- Seals a robot joint's turning seam against splashes, and also acts as the spring that holds a loose plastic running ring against the housing.
- Datum: the joint's axis and the housing's front face.
- Behind it: the running ring, Ø88.3 to Ø93.7, level with that face.
- In front: the next link's lip, flat from Ø88.8 to Ø94, fixed 1.0 away.
- The gasket stays with the lip. The housing's face turns past it from Ø94.2 outwards and must not be rubbed.
- Inside: a flange of Ø87.9, which turns with the lip.
- Force on the ring: 30 to 50 N all round.
- 1,200 a year; 10 to 40 °C, wet wiping.

One piece of closed-cell foam can be both seal and spring. It is 1.5 thick and squeezed to the 1.0 gap, a third of its height, so small errors in the gap change the force only a little.

It measures Ø88 to Ø92.5. Between lip and running ring, π × (46.25² − 44.4²) = 527 mm² of it are squeezed. For 40 N the foam must push back with 0.076 MPa when squeezed by a third, and that selects a soft grade. The force is to be tested on the chosen sheet.

The flange inside centres it. Its outer edge stays 0.85 short of the turning housing's face. The flange stops the foam inside, so with a Poisson's ratio of about 0.3 the squeeze can spread it outwards by up to 0.3 × 1/3 × 2.25 = 0.23. A steel-rule die can miss by about 0.25 a side: that puts the outer edge 0.25 further out, and a bore cut too wide lets the ring lie 0.3 off centre. Together these take 0.78, and the foam stays clear of the face. Foam out to the lip's edge at Ø94 would have only 0.1, and could reach 0.75 over the face and be rubbed.

A flat ring is cut from sheet on a steel-rule die. It is laid in loose when the seam is closed, and is renewed when a joint is opened.

CAD program (FreeCAD, mm):

```python
"""Large seam gasket. Closed-cell foam on the lip's face, squeezed by a third, which presses the sliding ring on with about 40 N"""

import FreeCAD as App
import Part
from FreeCAD import Vector

band = 48.5  # radius at the seams
BAND_THICK = 1.5
LIP_WALL = 3
SEAM_FOAM = 1.5
FOAM_INSET = 0.75  # from the lip's edge, so that the squeezed foam stays off the turning face
seat = band - BAND_THICK
spigot = seat - LIP_WALL
thick = SEAM_FOAM
play = 0

washer = Part.makeCylinder(seat - FOAM_INSET - play, thick)
washer = washer.cut(Part.makeCylinder(spigot + play, thick + 2, Vector(0, 0, -1)))

result = washer
Part.show(result)
```
